Please design the front bumper of an indoor robot base, 60 a year. The robot weighs 56 kg and may run into a wall or door frame at 0.5 m/s.

The bumper is held by a vertical steel skirt, 2 mm thick, from 55 to 136 mm above the floor. Measured from the base's centre, with x sideways and y forward, the skirt's outer face has corners at x ±132.6, y 342; ±223.6, 287; and ±250, 220. They are rounded to 30 mm. From the last corners it runs straight back to the wheel fenders, whose front edges are at y 113.

A plastic cover overhangs the skirt's face by 7 mm, from 132 mm up. It must never be the first thing to hit. Leave no open or sharp ends.

The blow is 56 × 0.5² / 2 = 7 J, and it can land anywhere round the nose. A steel tube, 20 x 1.5, follows the whole skirt 0.05 mm off its face, near enough for stitch welds, so the skirt backs it everywhere.

Its middle is 121 mm up. The top, at 131, just passes under the cover's hem, and the tube stands 13 mm further out than the cover.

All six bends lie in one plane and share one centre-line radius of 40 mm, twice the diameter. One mandrel and one former make them, and the tube stays parallel to the skirt's corners. Each side turns through 31, 37.5 and 21.5 degrees. The shortest straight between bends is 56 mm, which leaves the clamp room to grip.

The ends stop 13 mm short of the fenders. They are cut square and left open for standard 20 x 1.5 tube plugs.

CAD program (build123d, mm):

```python
"""Bumper front. z is the height above the floor. The nose points to -y, so the brief's y values have their sign changed here."""

from collections import namedtuple
from build123d import *

Z = Vector(0, 0, 1)
CUT = Mode.SUBTRACT
Tube = namedtuple("Tube", "d wall long")
DECK_HALF = ((132, -340), (222, -286), (248, -220), (248, 125), (237, 193), (205, 246), (128, 272))  # from the nose to the tail
BASE_X = DECK_HALF[2][0]
SKIRT_T = 2
FENDER_Y = (-114, 64)
BUMPER, BUMPER_Z, BUMPER_R, BUMPER_SHORT = Tube(20, 1.5, None), 121, 40, 12


def spot(axis, level, u, v):
    """The point at a level along an axis; u and v lie on the other two, in the order x, y, z."""
    return Vector({"x": (level, u, v), "y": (u, level, v), "z": (u, v, level)}[axis])


def symmetric(half):
    """An outline from its half at +u."""
    return [*half, *((-p[0], *p[1:]) for p in reversed(half) if p[0])]


def on(axis, level, points):
    return [spot(axis, level, *p) for p in points]


def grown(corners, by):
    """An anticlockwise polygon with its sides moved outward."""
    points, out = [Vector(*c) for c in corners], []
    for k, here in enumerate(points):
        a, b = (here - points[k - 1]).normalized().cross(Z), (points[(k + 1) % len(points)] - here).normalized().cross(Z)
        out.append(tuple(here + (a + b) * (by / (1 + a.dot(b))))[:2])
    return out


def deck_outline(by=0):
    return grown(symmetric(DECK_HALF), by)


def skirt_line(half, by, short=0):
    """The corners of the outline round the nose or the tail, anticlockwise from fender to fender."""
    corners = deck_outline(by)
    if half == "front":
        return [(-BASE_X - by, FENDER_Y[0] - short), *corners[-3:], *corners[:3], (BASE_X + by, FENDER_Y[0] - short)]
    return [(BASE_X + by, FENDER_Y[1] + short), *corners[3:-3], (-BASE_X - by, FENDER_Y[1] + short)]


def bumper_line(half):
    return on("z", BUMPER_Z, skirt_line(half, SKIRT_T + BUMPER.d / 2 + 0.05, BUMPER_SHORT))


half = "front"

points = bumper_line(half)
with BuildPart() as bumper:
    with BuildLine() as path:
        FilletPolyline(*points, radius=BUMPER_R)
    with BuildSketch(Plane(points[0], Z, points[1] - points[0])):
        Circle(BUMPER.d / 2)
        Circle(BUMPER.d / 2 - BUMPER.wall, mode=CUT)
    sweep(path=path.wire())

result = bumper.part
```
